Design the front bumper of a pool cleaner: it meets steps and other low obstacles first and keeps ladder rungs from lodging under the cleaner's two sloping tubes. The datum lies on the midline between the tubes, z up along it, x toward the lower tube, whose outside is at x = 36. The upper end fits a slot of 17.4 x 4.6 mm at x = 48, open from z = 455 to 475.4. The lower end drops into a similar slot at x = 43, entered through a face at 45 degrees near z = 68, with ledges facing down at z = 35.2. The floor is the line z = x − 56.6, and a turning disc reaches x = 162, z = 126. Each beat the cleaner, 2.4 kg with its water, arrives at up to 0.32 m/s. The owner fits it without tools, outdoors in chlorine; 30,000 a year.

Each knock brings ½ × 2.4 × 0.32² = 0.12 J, over and over, so the bumper should be a long, soft spring. HDPE bends without cracking and stands chlorine; outdoors it must be a grade stabilised against sunlight, or it turns brittle. The strap is 23 mm wide and 4.2 thick.

It leaves the upper slot, sweeps out to about 185 mm from the lower tube and turns back under with a bend of radius 61. That bend passes half a millimetre above the floor and just under 3 mm from the disc, so little room is left for a rung.

Both ends are forked clips. Shoulders stop them in their slots, and two prongs, 3.6 mm wide and 20 long, spring out to catch by 1.8 mm. Pinching them strains the root by 1.5 × 3.6 × 1.8 / 20² = 2.4 %, and they let go by hand.

It is moulded in its bow, parted along the middle of its width, with a small slide at each end for the slit.

CAD program (CadQuery, mm):

```python
"""Bumper strap. A springy bow."""

from math import cos, radians, sin, tan
import cadquery as cq

WALL = 2.5
DRAFT = 1.0
LEAST_DRAFT = 0.6
SEAM = 0.1  # the upper barbs' play past the end of their slot
LEAN = 45
AXIS_Z = 40
HEAD_MOUTH_S = 452
LUGS = 3
LUG_Z = 36
LUG_STEP = 9.5
SOCKET_BEAD_H = 3
STRAP_W, STRAP_T = 23, 4.2
TAB_W, SLOT_PLAY, PRONG_W, PRONG_L, STRAP_BARB, STRAP_BARB_L = 17, 0.2, 3.6, 20, 1.8, 6
STRAP_TOP_X, STRAP_LOW_X = 48, 43
STRAP_BENDS = [(STRAP_TOP_X, 418, 86), (192, 283, 280), (242, 134, 61), (STRAP_LOW_X, 126, 47)]  # x, station, radius
COLLAR_RIBS = 3
COLLAR_STEP = 8.4
COLLAR_RIB_T = 3.6
COLLAR_S = HEAD_MOUTH_S + SOCKET_BEAD_H
COLLAR_H = (COLLAR_RIBS - 1) * COLLAR_STEP + COLLAR_RIB_T


def at_station(x, z):
    """The station of the point at x in the tubes' frame that lies z over the floor."""
    return (z - AXIS_Z + x * cos(radians(LEAN))) / sin(radians(LEAN))


LEDGE_S = at_station(STRAP_LOW_X - STRAP_T / 2, LUG_Z)  # under the lowest lug, where the strap's barbs catch
STRAP_CLIPS = [(STRAP_TOP_X, COLLAR_S - SLOT_PLAY, COLLAR_S + COLLAR_H + SEAM, 0),
               (STRAP_LOW_X, at_station(STRAP_LOW_X, LUG_Z + (LUGS - 1) * LUG_STEP + WALL + 2 * SLOT_PLAY), LEDGE_S, LEAN)]


def clip_slit(x, barb):
    """The slit between a clip's prongs."""
    length, width = 2 * PRONG_L, TAB_W - 2 * PRONG_W
    growth = 2 * (2 * STRAP_T) * tan(radians(DRAFT))
    return (
        cq.Workplane(cq.Plane((x - STRAP_T, 0, barb), (0, 0, 1), (1, 0, 0)))
        .slot2D(length, width)
        .workplane(offset=2 * STRAP_T)
        .slot2D(length + growth, width + growth)
        .loft(ruled=True)
    )


def strap_side(path, radii, thickness):
    """The left side of the strap along a path: its start, the two ends of each bend's arc, its end."""
    corners = [cq.Vector(x, s, 0) for x, s in path]
    ways = [(b - a).normalized() for a, b in zip(corners, corners[1:])]
    lefts = [cq.Vector(-way.y, way.x, 0) * (thickness / 2) for way in ways]
    points = [corners[0] + lefts[0]]
    for i, r in enumerate(radii):
        reach = r * tan(ways[i].getAngle(ways[i + 1]) / 2)
        points.append(corners[i + 1] - ways[i] * reach + lefts[i])
        points.append(corners[i + 1] + ways[i + 1] * reach + lefts[i + 1])
    points.append(corners[-1] + lefts[-1])
    return [(p.x, p.y) for p in points]


ends = [(x, barb + (STRAP_BARB_L + STRAP_T) * (1 if barb > shoulder else -1)) for x, shoulder, barb, lean in STRAP_CLIPS]
path = [ends[0], *((x, s) for x, s, r in STRAP_BENDS), ends[1]]
radii = [r for x, s, r in STRAP_BENDS]


def strap_outline(y, thickness):
    """The strap's outline at y."""
    sides = [strap_side(path, radii, thickness), strap_side(path[::-1], radii[::-1], thickness)]
    outline = cq.Workplane("XZ", origin=(0, y, 0)).moveTo(*sides[1][-1])
    for side in sides:
        outline = outline.lineTo(*side[0])
        for start, end in zip(side[1:-1:2], side[2:-1:2]):
            outline = outline.lineTo(*start).tangentArcPoint(end, relative=False)
        outline = outline.lineTo(*side[-1])
    return outline.close().val()


edge_t = STRAP_T - STRAP_W * tan(radians(LEAST_DRAFT))  # the draft thins the strap from its middle to both edges
outlines = [strap_outline(y, t) for y, t in [(-STRAP_W / 2, edge_t), (0, STRAP_T), (STRAP_W / 2, edge_t)]]
strap = cq.Workplane(obj=cq.Solid.makeLoft(outlines, True))

for x, shoulder, barb, lean in STRAP_CLIPS:
    out, neck = 1 if barb > shoulder else -1, TAB_W / 2
    head, tip = neck + SLOT_PLAY + STRAP_BARB, barb + out * STRAP_BARB_L
    middle, span = (shoulder + barb) / 2, abs(barb - shoulder) - STRAP_T
    edge = [(STRAP_W, tip + out * 3 * STRAP_T), (STRAP_W, middle), (neck, middle), (neck, barb), (head, barb), (head, barb + out), (neck - 0.8, tip)]
    barbs = (
        cq.Workplane("YZ", origin=(x - STRAP_T, 0, 0))
        .polyline(edge[::-1] + [(-y, s) for y, s in edge])
        .close()
        .extrude(2 * STRAP_T)
    )
    # the shoulders
    dx, ds = STRAP_T * cos(radians(lean)), STRAP_T * sin(radians(lean))
    far = shoulder + out * span
    notch = (
        cq.Workplane("XZ", origin=(0, -neck, 0))
        .polyline([(x - dx, shoulder - ds), (x + dx, shoulder + ds), (x + dx, far + ds), (x - dx, far - ds)])
        .close()
        .extrude(STRAP_W)
    )
    strap = strap.cut(barbs).cut(notch).cut(notch.mirror("XZ")).cut(clip_slit(x, barb))

result = strap
```
